- Door of a floor-standing control cabinet, opened with a key for service.
- Datum: lower left corner of the opening, in the cabinet's front plane. The opening is 728.8 mm wide and 849.2 mm high.
- Hinge pins stand on the lower and upper rails, 13 mm from the left side and 7 mm behind the front plane. Their counterparts are blocks 10 mm wide and 11 mm deep, in the door's corners.
- On the right a 25.4 mm wide stop bar runs the full height, its face 20 mm behind the front plane.
- A quarter-turn latch with an M16 body grips behind that bar, from 36 mm off the right side and 464.6 mm up.
- Hands meet its edges.
- 200 a year.

The pivots lie behind the front face, so the door needs depth at its sides. I fold it from 1.52 mm steel sheet as a shallow channel, 720.8 mm wide and 841.2 mm high, which leaves 4 mm all round. The two upright edges turn back 20 mm. The left one covers the hinge blocks, and the right one shuts flat against the stop bar. Both stiffen the panel over its height.

Top and bottom stay unfolded. That saves two bends and the corner welds, and leaves the hinge blocks open to the pins, but the panel is softer across its width.

The door weighs about 7.6 kg. With its weight 350 mm from the pins and these some 840 mm apart, each pin takes about 31 N sideways, which is little. One 16.3 mm hole takes the latch, 32 mm from the right edge and 460.6 mm up. The outline's edges are broken by 0.3 mm.

CAD program (build123d, mm):

```python
"""Wide door. Its origin is the middle of the door's lower edge, in the front plane: 364.4 to the right of the brief's datum and 4 above it. x points right, y into the cabinet, z up."""

from collections import namedtuple
from functools import cache
from math import hypot, radians, tan
from build123d import *

EDGE_BREAK = 0.3
X, Y, Z = Vector(1, 0, 0), Vector(0, 1, 0), Vector(0, 0, 1)
SQUARE = 50.8
BEAM_H = 127
DECK_T = 3.04
DECK_Z = BEAM_H + DECK_T
BOLT_Y = 125
THIN = 1.52
CABINET_X0, CABINET_X1, CABINET_H, MULLION_X, RAIL_H = -2170, -520, 900, -1325, 25.4
CABINET_Y = BOLT_Y + SQUARE / 2
DOOR_GAP, DOOR_DEPTH, LATCH_Z, LATCH_INSET = 4, 20, 620, 32
PAIR_LATCH_Z = 400
DOOR_H = CABINET_H - 2 * RAIL_H - 2 * DOOR_GAP
NARROW_DOOR = (MULLION_X - CABINET_X0 - 1.5 * SQUARE - 3 * DOOR_GAP) / 2
WIDE_DOOR = CABINET_X1 - MULLION_X - 1.5 * SQUARE - 2 * DOOR_GAP


def eased(points):
    """An outline with its chamfers drawn out: a third number at a corner is the chamfer there."""
    out = []
    for k, p in enumerate(points):
        if len(p) == 2:
            out.append(p)
            continue
        for q in (points[k - 1], points[(k + 1) % len(points)]):
            f = p[2] / hypot(q[0] - p[0], q[1] - p[1])
            out.append((p[0] + (q[0] - p[0]) * f, p[1] + (q[1] - p[1]) * f))
    return out


def half_section(points):
    """A closed (radius, z) outline, to revolve about z."""
    with BuildSketch(Plane.XZ) as s:
        with BuildLine():
            Polyline(*eased(points), close=True)
        make_face()
    return s.sketch


def turned(points):
    with BuildPart() as p:
        revolve(half_section(points), Axis.Z)
    return p.part


@cache
def cutter(d, depth, tap, thread, sink, cbore):
    r = d / 2
    mouth = [(tap / 2, -0.5), (tap / 2, thread), (r, thread)] if tap else [(r, -0.5)]
    if sink:
        mouth = [(sink / 2 + 0.5, -0.5), (r, sink / 2 - r)]
    if cbore:
        mouth = [(cbore[0] / 2, -0.5), (cbore[0] / 2, cbore[1]), (r, cbore[1])]
    return turned([(0, -0.5), *mouth, (r, depth), (0, depth + r / tan(radians(59)))])


def cutters(holes):
    return [cutter(h.d, h.depth, h.tap, h.thread, h.sink, h.cbore).moved(Plane(h.at, z_dir=h.along).location * Rot(0, 0, 37)) for h in holes]


Fold = namedtuple("Fold", "path t r height holes windows edge", defaults=((), (), 0))


def cut_edges(part, t):
    """Where the two faces of a sheet of thickness t meet its cut rim."""
    is_rim = lambda face: 2 * face.area / sum(e.length for e in face.edges()) < t
    rims = [e for face in part.faces() if is_rim(face) for e in face.edges()]
    return [e for face in part.faces() if not is_rim(face) for e in face.edges() if any(e.is_same(other) for other in rims)]


def channel(width, leg):
    """A U whose back lies on the x axis and whose legs point to +y."""
    return [(-width / 2, leg), (-width / 2, 0), (width / 2, 0), (width / 2, leg)]


DOOR_Z = DECK_Z + RAIL_H + DOOR_GAP
PAIR_X = CABINET_X0 + SQUARE + NARROW_DOOR + 1.5 * DOOR_GAP
Door = namedtuple("Door", "name piece x width side latch_z bar")
DOORS = [Door("left door", "Left door", PAIR_X - (NARROW_DOOR + DOOR_GAP) / 2, NARROW_DOOR, -1, PAIR_LATCH_Z, 1),
         Door("middle door", "Middle door", PAIR_X + (NARROW_DOOR + DOOR_GAP) / 2, NARROW_DOOR, 1, PAIR_LATCH_Z, 1),
         Door("wide door", "Wide door", MULLION_X + SQUARE / 2 + DOOR_GAP + WIDE_DOOR / 2, WIDE_DOOR, -1, LATCH_Z, 2)]


def latch_place(door):
    """z out of the door, x along the shut cam."""
    return Plane((door.x - door.side * (door.width / 2 - LATCH_INSET), -CABINET_Y, door.latch_z), x_dir=-door.side * X, z_dir=-Y)


def door_fold(door):
    return Fold(channel(door.width, DOOR_DEPTH), THIN, 1.6, DOOR_H, (), [(latch_place(door).origin - Vector(door.x, -CABINET_Y, DOOR_Z), Y, 16.3, 16.3, 8.15)], EDGE_BREAK)


f = door_fold(DOORS[2])

outer = [Vector(p) for p in f.path]
inward = [Z.cross((b - a).normalized()) for a, b in zip(outer, outer[1:])]
inner = [p + sum(inward[max(k - 1, 0):k + 1], Vector()) * f.t for k, p in enumerate(outer)]
with BuildPart() as p:
    with BuildSketch():
        with BuildLine():
            FilletPolyline(*outer, radius=f.r + f.t)
            FilletPolyline(*inner, radius=f.r)
            Line(outer[0], inner[0])
            Line(outer[-1], inner[-1])
        make_face()
    extrude(amount=f.height, dir=Z)
    if f.edge:
        chamfer(cut_edges(p.part, f.t), f.edge)
    for at, way, length, height, r in f.windows:
        with BuildSketch(Plane(at, x_dir=way.cross(Z), z_dir=way)):
            Circle(r) if 2 * r == length else RectangleRounded(length, height, r)
        extrude(amount=f.t + 1, both=True, mode=Mode.SUBTRACT)
    if f.holes:
        add(cutters(f.holes), mode=Mode.SUBTRACT)

result = p.part
```
